- Carries the motion of a small motor into the gearbox of a dancing toy figure. One turn must move the wheel on by one tooth.
- Datum: the motor's front face, on the shaft axis.
- Motor shaft: 1 mm, steel, knurled, ending 6.3 mm from the datum.
- Wheel: acetal, 22 straight teeth of module 0.3, 20° pressure angle, 2.4 mm wide. Its axis crosses at right angles, 5.1 mm below the shaft and 3.9 mm from the datum.
- Free room: from 1 to 7.7 mm along the shaft, 7.8 mm across.
- Speed up to 7,400 rpm; motor torque 0.4 mN m running, 1.3 stalled.
- A push on the figure's foot puts up to 4.5 N on one tooth. It must not turn the motor back.
- The toolroom builds no unscrewing moulds.
- 100,000 a year, greased once for life.

One tooth a turn means a single thread. Its lead equals the wheel's tooth pitch, 0.3 x π = 0.94 mm. The centre distance leaves 5.1 - 3.3 = 1.8 mm for the pitch radius, so the pitch diameter is 3.6 mm. The lead angle is then atan(0.3 / 3.6) = 4.8°. That is shallow enough for greased plastic to lock against a push from the wheel, and small enough for straight wheel teeth.

The wheel is acetal, so I take PA6: unlike plastics wear less on each other. The worm is injection moulded. Its mould splits along the axis and a slide forms the bore, so nothing has to unscrew.

The worm is 5 mm long, a little over five turns, and sits nearly centred over the wheel. It starts 1.3 mm from the motor and ends flush with the shaft. The bore is only 0.02 mm tight, because the knurl carries the torque and a harder press would strain the 0.9 mm wall under the thread. A short cone leads the shaft in.

The part in FreeCAD (millimetres):

```python
"""Worm."""

import math

import FreeCAD as App
import Part
from FreeCAD import Vector


def tan(degrees):
    return math.tan(math.radians(degrees))


WORM_MODULE = 0.3
PRESSURE_ANGLE = 20
WORM_THINNING = 0.06
WORM_D = 3.6
WORM_L = 5
LEAD = math.pi * WORM_MODULE
MOTOR_SHAFT_D = 1
TIGHT = 0.02


def make_worm():
    """One start, right-handed; the groove's middle passes +x at z = 0.
    z = 0 is the end toward the motor, 1.3 from the motor's front face; +z points away from the motor."""
    tip, root, pitch = WORM_D / 2 + WORM_MODULE, WORM_D / 2 - 1.25 * WORM_MODULE, WORM_D / 2
    narrow, wide = ((LEAD / 2 + WORM_THINNING) / 2 + (r - pitch) * tan(PRESSURE_ANGLE) for r in (root, tip + 0.05))
    profile = Part.makePolygon([
        Vector(root, 0, -narrow),
        Vector(tip + 0.05, 0, -wide),
        Vector(tip + 0.05, 0, wide),
        Vector(root, 0, narrow),
        Vector(root, 0, -narrow),
    ])
    helix = Part.Wire(Part.makeHelix(LEAD, LEAD, pitch))
    groove = helix.makePipeShell([profile], True, True)

    worm = Part.makeCylinder(tip, WORM_L)
    worm.rotate(Vector(0, 0, 0), Vector(0, 0, 1), 90)
    for turn in range(-1, int(WORM_L / LEAD) + 2):
        worm = worm.cut(groove.translated(Vector(0, 0, turn * LEAD)))
    worm = worm.cut(Part.makeCylinder((MOTOR_SHAFT_D - TIGHT) / 2, 3 * WORM_L, Vector(0, 0, -1.5 * WORM_L)))
    worm = worm.cut(Part.makeCone(MOTOR_SHAFT_D / 2 + 0.2, 0.2, MOTOR_SHAFT_D / 2))
    return worm


result = make_worm()
Part.show(result)
```
